- End wall of an indoor switch case, opposite the handle. The cover hinges on it, and load cable can enter through it.
- Measure from its outer face, the case's middle (y) and the case's outer back face (z), in mm.
- It fits inside a U of 1.5 mm steel: 215 between the sides, back's inner face at z 1.5, inside bend radius 1.5, open edges at z 163.
- Two steel hinge leaves stand on the outer face at y 70 and -70. Their feet are 45 wide, from z 152 to 162.6. The cover's lip swings close behind the hinge pins, so the outer face must stay smooth there.
- Conduit of half, 1 or 1½ inch enters near y 0, z 100. Unused openings must stay shut. The switch inside ends 109 from this wall.
- An M5 earth stud stands inside at y -60, z 148.
- We need 4,000 a year. Our turret punch can't shear one form inside another.

Three conduit sizes have to share one place and stay shut until needed, and that decides the process: 1.5 mm DC01 steel, turret punched, then bent, and painted with the welded box.

- **Half-inch knockout:** a 22.2 mm slug pushed 1 mm inward, so 0.5 mm of the thickness still holds it.
- **Larger sizes:** rings of 35 and 50 mm, scored 1.2 mm deep. The 0.3 mm left tears out by hand tool. They are scored because the turret can't shear one form inside another. Their centres step up to z 103 and 107.5.
- **Hinge leaves:** four 5.5 mm holes at z 157 let them be plug welded from inside, which leaves no bead outside where the cover's lip swings.
- **Flanges:** 16 mm deep on both sides and along the whole bottom, for spot welds to the case. The side flanges start at z 4.5, above the case's bends.

The earth stud is welded on, so it needs no hole.

The model, in build123d:

```python
"""Hinge wall. x runs inward from its outer face, so y runs opposite to the case's: the earth stud, at the case's y -60, is at y 60 here."""

from math import radians, tan
from build123d import *

SHEET = 1.5
WIDTH = 218
DEPTH = 163
WALL_FLANGE = 16
KNOCKOUT, KNOCKOUT_Z, RINGS = 22.2, 100, [(35, 103), (50, 107.5)]  # 1/2, 1 and 1 1/2 inch conduit: d, height
KNOCKOUT_STEP = 1
SCORE = 1.2
HINGE_Y = 70
LEAF_WELDS = [(side * HINGE_Y + u, 157) for side in (-1, 1) for u in (-14, 14)]
M5_HOLE = 5.5
LOW = (Align.CENTER, Align.CENTER, Align.MIN)
X, Y, Z = Vector(1, 0, 0), Vector(0, 1, 0), Vector(0, 0, 1)


def plate(points, t, plane=Plane.XY):
    """A flat of thickness t; a third number rounds that corner."""
    with BuildPart() as flat:
        with BuildSketch(plane) as outline:
            Polygon(*[p[:2] for p in points], align=None)
            for x, y, r in (p for p in points if len(p) == 3):
                fillet(outline.vertices().sort_by_distance((x, y))[0], r)
        extrude(amount=t, dir=plane.z_dir)
    return flat.part


def oblong(x0, x1, y0, y1, r=0):
    return [(*p, r) if r else p for p in ((x0, y0), (x1, y0), (x1, y1), (x0, y1))]


def flange(corner, out, up, width, t, shape):
    """A square bend of inside radius t and its leg; shape is a height, or an outline from the outside corner."""
    along, half = up.cross(out), width / 2
    outline = shape if isinstance(shape, list) else [(half, shape, t), (-half, shape, t)]
    with BuildPart() as bent:
        with BuildSketch(Plane(Vector(corner) + (up - out) * 2 * t, out, along)):
            Circle(2 * t)
            Circle(t, mode=Mode.SUBTRACT)
            Rectangle(2 * t, 2 * t, align=Align.MIN, mode=Mode.INTERSECT)
        extrude(amount=half, both=True)
        add(plate([(-half, 2 * t), (half, 2 * t), *outline], t, Plane(corner, along, out).offset(-t)))
    return bent.part


def holes(points, d, depth, plane=Plane.XY):
    with BuildPart() as cores:
        with Locations(plane), Locations(*points):
            Cylinder(d / 2, depth, align=LOW)
    return cores.part


def turned(profile):
    with BuildPart() as round_part:
        with BuildSketch(Plane.XZ):
            Polygon(*profile, align=None)
        revolve(axis=Axis.Z)
    return round_part.part


def cut(tool):
    add(tool, mode=Mode.SUBTRACT)


def knockout(wall, rings):
    """A part-sheared slug, and rings that tear out round it; all stay shut until they are used."""
    cut(holes([(0, KNOCKOUT_Z)], KNOCKOUT, KNOCKOUT_STEP, wall))
    add(holes([(0, KNOCKOUT_Z)], KNOCKOUT, KNOCKOUT_STEP, wall.offset(SHEET)))
    half = SCORE * tan(radians(30))
    for d, z in rings:  # scored, as the turret can't shear one form inside another
        cut(wall.location * Pos(Y=z) * turned([(d / 2 - half, 0), (d / 2 + half, 0), (d / 2, SCORE)]))


def end_wall(feet):
    """A wall on x = 0 whose flanges are spot welded inside the body."""
    half, low = WIDTH / 2 - SHEET, 3 * SHEET
    flat, height = half - 2 * SHEET, DEPTH - low
    square = lambda w: [(w / 2, WALL_FLANGE), (-w / 2, WALL_FLANGE)]
    with BuildPart() as wall:
        add(plate(oblong(-flat, flat, low, DEPTH), SHEET, Plane.YZ))
        for side in (-1, 1):
            add(flange((0, side * half, low + height / 2), Y * side, X, height, SHEET, square(height)))
        ends = [-flat, *feet, flat]
        for y0, y1 in zip(ends[::2], ends[1::2]):
            add(flange((0, (y0 + y1) / 2, SHEET), -Z, X, y1 - y0, SHEET, square(y1 - y0)))
    return wall.part


with BuildPart() as wall:
    add(end_wall(()))
    knockout(Plane.YZ, RINGS)
    cut(holes(LEAF_WELDS, M5_HOLE, SHEET, Plane.YZ))  # the leaves are plug welded through these

result = wall.part
```
